Each strap of a hand exoskeleton hangs from a small carrier on the back of the finger. Datum: middle of the carrier's top face, x along the finger.

- It is held from below by two M2 screws, 5 mm apart along x, with heads 4 mm across and 0.5 mm high.
- A therapist must be able to set it 5 mm either way along x without taking the screws out.
- The strap, 12 mm wide and 1 mm thick, passes through both sides 4.5 mm below the datum and then down round the finger. Between the sides it rises over the pad, to 2.3 mm below the datum.
- A soft pad lies beneath, located by two 1.5 mm studs at (8.5, 3.7) and (-8.5, -3.7).
- If the digit is blocked, the strap pulls down with up to 90 N. A rigid joint with the carrier fully back makes that 160 N.
- Sweat and disinfectant reach it.
- One hand takes nine, so 1,350 a year.

A strap that enters at both sides calls for a channel: a flat top with two skirts. It is laser-cut from 1.2 mm quarter-hard stainless 304 and bent to an inner radius of 1.2 mm, which this temper takes without cracking. It needs no anodising.

The top is 22 mm long. One slot, 2.3 mm wide and 17.3 mm overall, takes both screws and gives the 10 mm of travel; 2.35 mm of metal remains at each end. Two 1.6 mm holes take the pad's studs.

Each skirt has a 13.4 x 1.5 mm slot for the strap. It starts only 1.35 mm from the bend, and a slot needs at least twice the sheet, 2.4 mm, to keep its shape in bending. So the two strap slots are milled after bending, not laser-cut in the blank. The holes for the pad's studs, only 1.6 mm from the bend, are drilled then too. The strip below it is 1.55 mm high and carries half the pull. The strap turns over this strip, so it also draws it inward, with up to the same 45 N. Taken as a beam with free ends it sees 45 x 13.4 / 8 / 0.48 = about 160 MPa from the downward pull and 45 x 13.4 / 8 / 0.37 = about 200 MPa from the inward one. At the edge where they add up that makes 360. Aluminium 5052 of the same thickness would save 3 g, but that is nearly twice its yield of about 190, so the strip might bend at 90 N. The quarter-hard stainless yields at about 515 MPa and holds. At 160 N even this sees some 640 MPa and may bend, so a rigid joint needs a forward setting. The skirts taper toward their lower edge, so no square corner faces the skin.

CAD program (OpenSCAD, mm):

```openscad
// Saddle, of quarter-hard stainless 304 sheet.

$fn = 96;
eps = 0.1;

SADDLE_L = 22;
SADDLE_W = 17;
SADDLE_T = 1.2;
SADDLE_R = 1.2;
SADDLE_SKIRT = 4.4;
SADDLE_RAKE = 3;
SADDLE_SCREWS = [-2.5, 2.5];
SADDLE_SLIDE = 5;
SADDLE_SLOT = 2.3;
STRAP_W = 12;
STRAP_Y = -4.5;
PAD_STUDS = [[8.5, 3.7], [-8.5, -3.7]];
STUD_D = 1.6;

SADDLE_FLAT = SADDLE_W / 2 - SADDLE_T - SADDLE_R;
SADDLE_TRAVEL = SADDLE_SCREWS[1] - SADDLE_SCREWS[0] + 2 * SADDLE_SLIDE;
SADDLE_FOOT = -SADDLE_R - SADDLE_SKIRT;  // the skirts' lower edge
SHOULDER = 0.3;  // the skirts' straight ends, above the rake
CORNER_R = 1.5;

// One side of the bent sheet, filled down past the skirts; r is the bends' radius.
module bend_profile(r, foot) {
    hull() {
        for (side = [-1, 1])
            translate([side * SADDLE_FLAT, -SADDLE_R]) circle(r);
        translate([-SADDLE_FLAT - r, foot]) square([2 * (SADDLE_FLAT + r), 1]);
    }
}

// The bent sheet, seen along x.
module channel() {
    difference() {
        bend_profile(SADDLE_R + SADDLE_T, SADDLE_FOOT - 2);
        bend_profile(SADDLE_R, SADDLE_FOOT - 3);
    }
}

// The raked skirts with their rounded corners, seen along y.
module skirt_outline() {
    turn = atan2(SADDLE_SKIRT - SHOULDER, SADDLE_RAKE);
    x = SADDLE_L / 2 - SADDLE_RAKE - CORNER_R * tan(turn / 2);
    hull() {
        translate([-SADDLE_L / 2, -SADDLE_R - SHOULDER])
            square([SADDLE_L, SADDLE_R + SHOULDER + SADDLE_T + 1]);
        for (side = [-1, 1])
            translate([side * x, SADDLE_FOOT + CORNER_R]) circle(CORNER_R);
    }
}

// The underside of its top is at z = 0, so the datum is at z = 1.2; the skirts point down.
module saddle() {
    difference() {
        intersection() {
            rotate([90, 0, 90])
                linear_extrude(SADDLE_L + 2, center = true) channel();
            rotate([90, 0, 0])
                linear_extrude(SADDLE_W + 2, center = true) skirt_outline();
        }

        // the screws' slot
        translate([0, 0, -eps])
            linear_extrude(SADDLE_T + 2 * eps)
                hull()
                    for (side = [-1, 1])
                        translate([side * SADDLE_TRAVEL / 2, 0]) circle(d = SADDLE_SLOT);

        // the strap's slots lie close to the bends, and are milled after bending
        translate([0, 0, STRAP_Y + SADDLE_T])
            rotate([90, 0, 0])
                linear_extrude(2 * SADDLE_W, center = true)
                    offset(r = 0.6)
                        square([STRAP_W + 1.4 - 2 * 0.6, 1.5 - 2 * 0.6], center = true);

        // drilled after bending too
        for (p = PAD_STUDS)
            translate(p) cylinder(d = STUD_D, h = 3 * SADDLE_T, center = true);
    }
}

saddle();
```
